Two of a toy quadcopter's four propellers turn anticlockwise, seen from above. Heights are from the top of the bearing tower below the hub.

- Lift: about 45 g at 6,200 rpm, with a shaft torque of 5 mN m at most.
- Shaft: 1.96 mm, ending at 9.4 mm. It has a flat 0.7 mm from the axis from 3.1 mm upward, and a 1.3 mm cross hole at 7.0 mm, square to the flat.
- Fastening: one 1.2 x 5 mm tapping screw through that hole.
- Float: 0.2 mm between hub and tower.
- Cap: 6 mm outside, 4.1 mm bore, straight for 2.3 mm from its mouth, pushed on to the top of the hub and pulled off by hand.
- Guard: nearest point at 76.3 mm radius.
- Cowl below the blades: top at -0.2 mm.
- Blades hit walls and furniture and should bend.
- 200,000 a year.

Blades that hit furniture should bend and spring back, hence PP, moulded in one piece. At 135 mm across, the tips clear the guard by 8.8 mm. The chord is widest near the root, 19.8 mm in plan at 17 mm radius, and narrows to about 11 mm at the rounded tip. The blade angle falls from 16.5 to 9 degrees as the speed grows along the blade. Thickness falls from 1.0 to about 0.8 mm.

The 6 mm hub has a blind bore that stops on the shaft's end, which sets the height of the cross hole. A flat inside the bore, led in by a ramp, carries the torque and lines the hole up. The screw threads into a 0.96 mm pilot, and its head seats in a shallow recess.

On top, a spigot has a land 1.2 mm long and 4.18 mm across, 0.08 mm over the cap's bore. Above the land it narrows to guide the cap.

The model, in CadQuery:

```python
"""Propeller CCW. It turns about the z axis; the top of the bearing tower is at z = 67.4."""

import math
import cadquery as cq

SHAFT_D = 2
SHAFT_TOP = 76.8
FLAT, FLAT_Z, FLAT_PLAY = 0.7, 70.5, 0.03  # the flat that clocks and drives the propeller: from the axis, lower end, play in the hub
BLADE = [(2, 2.0, -2.0, 74.0, 20, 2.0), (7, 4.6, -5.4, 73.9, 21, 1.4), (12, 7.0, -10.2, 73.6, 19, 1.15), (17, 7.9, -11.9, 73.6, 16.5, 1.0),
         (34, 7.1, -9.7, 74.4, 13.7, 0.9), (51, 6.3, -7.5, 75.2, 11.2, 0.85), (68, 5.5, -5.3, 76.0, 9, 0.82)]
BLADE_KNEE = 3  # the row at which the root has spread to the full chord
PROP_D, BLADE_EDGE, BLADE_CAMBER, TIP_R = 135, 0.72, 0.05, 3.2
HUB_D, HUB_Z, SPIGOT, CROSS_Z, CROSS_SEAT = 6, (67.6, 76.2), (4.05, 2.2), 74.4, 2.5
CAP_BORE = 4.1
CAP_GRIP = 0.08
CAP_LAND = 1.2


def blade_line(row):
    """Leading edge, middle and trailing edge of a blade's camber line."""
    _, lead, trail, z, angle, _ = row
    rise = (lead - trail) / 2 * math.tan(math.radians(angle))
    return (lead, z + rise), ((lead + trail) / 2, z + BLADE_CAMBER * (lead - trail)), (trail, z - rise)


def cross_hole(reach=HUB_D):
    """Pilot and head seat of the screw that pins a propeller to its shaft."""
    along = cq.Workplane("XZ", origin=(0, 0, CROSS_Z))
    pilot = along.circle(0.48).extrude(HUB_D / 2 + 0.5, both=True)
    seat = cq.Workplane("XZ", origin=(0, -CROSS_SEAT, CROSS_Z)).circle(1.3).extrude(reach)
    return pilot.union(seat)


def make_propeller_ccw():
    sections = []
    for row in BLADE:
        (lead, lead_z), (middle, middle_z), (trail, trail_z) = blade_line(row)
        edge, half = BLADE_EDGE / 2, row[5] / 2
        sections.append(
            cq.Workplane("YZ", origin=(row[0], 0, 0))
            .moveTo(lead, lead_z + edge)
            .threePointArc((middle, middle_z + half), (trail, trail_z + edge))
            .lineTo(trail, trail_z - edge)
            .threePointArc((middle, middle_z - half), (lead, lead_z - edge))
            .close()
            .val()
        )

    tip_plane = cq.Plane(origin=(PROP_D / 2, 0.1, HUB_Z[0]))
    outline = (
        cq.Workplane(tip_plane)
        .center(-10, 0)
        .rect(20, BLADE[-1][1] - BLADE[-1][2] + 0.9)
        .extrude(15)
        .edges("|Z")
        .fillet(TIP_R)
    )
    tip = cq.Workplane(tip_plane).rect(2 * TIP_R, 20).extrude(15).cut(outline)

    blade = (
        cq.Workplane(obj=cq.Solid.makeLoft(sections[:BLADE_KNEE + 1]))
        .union(cq.Workplane(obj=cq.Solid.makeLoft(sections[BLADE_KNEE:])))
        .cut(tip)
    )

    # the flat in the bore, with a ramp that leads the shaft's flat on to it
    face, back = -FLAT - FLAT_PLAY, -SHAFT_D / 2 - 0.1
    key = (
        cq.Workplane("YZ")
        .polyline([(back, FLAT_Z + 0.2), (face, FLAT_Z + 1.2), (face, SHAFT_TOP + 0.1), (back, SHAFT_TOP + 0.1)])
        .close()
        .extrude(SHAFT_D / 2, both=True)
    )

    # the bore ends on the shaft's top, where the cross holes are in line
    (z0, z1), r, neck, land = HUB_Z, HUB_D / 2, SPIGOT[0] / 2, (CAP_BORE + CAP_GRIP) / 2
    hub = (
        cq.Workplane("XZ")
        .polyline([
            (SHAFT_D / 2 + 0.3, z0), (r - 0.15, z0), (r, 72.8), (r, 75.2), (r - 0.02, z1),
            (land, z1), (land, z1 + CAP_LAND), (neck, z1 + CAP_LAND + 0.35), (neck, z1 + SPIGOT[1] - 0.3),
            (neck - 0.2, z1 + SPIGOT[1]), (0, z1 + SPIGOT[1]), (0, SHAFT_TOP), (SHAFT_D / 2, SHAFT_TOP),
            (SHAFT_D / 2, z0 + 0.4),
        ])
        .close()
        .revolve(360, (0, 0, 0), (0, 1, 0))
    )
    return (
        hub.union(blade)
        .union(blade.rotate((0, 0, 0), (0, 0, 1), 180))
        .union(key)
        .cut(cross_hole())
    )


result = make_propeller_ccw()
```
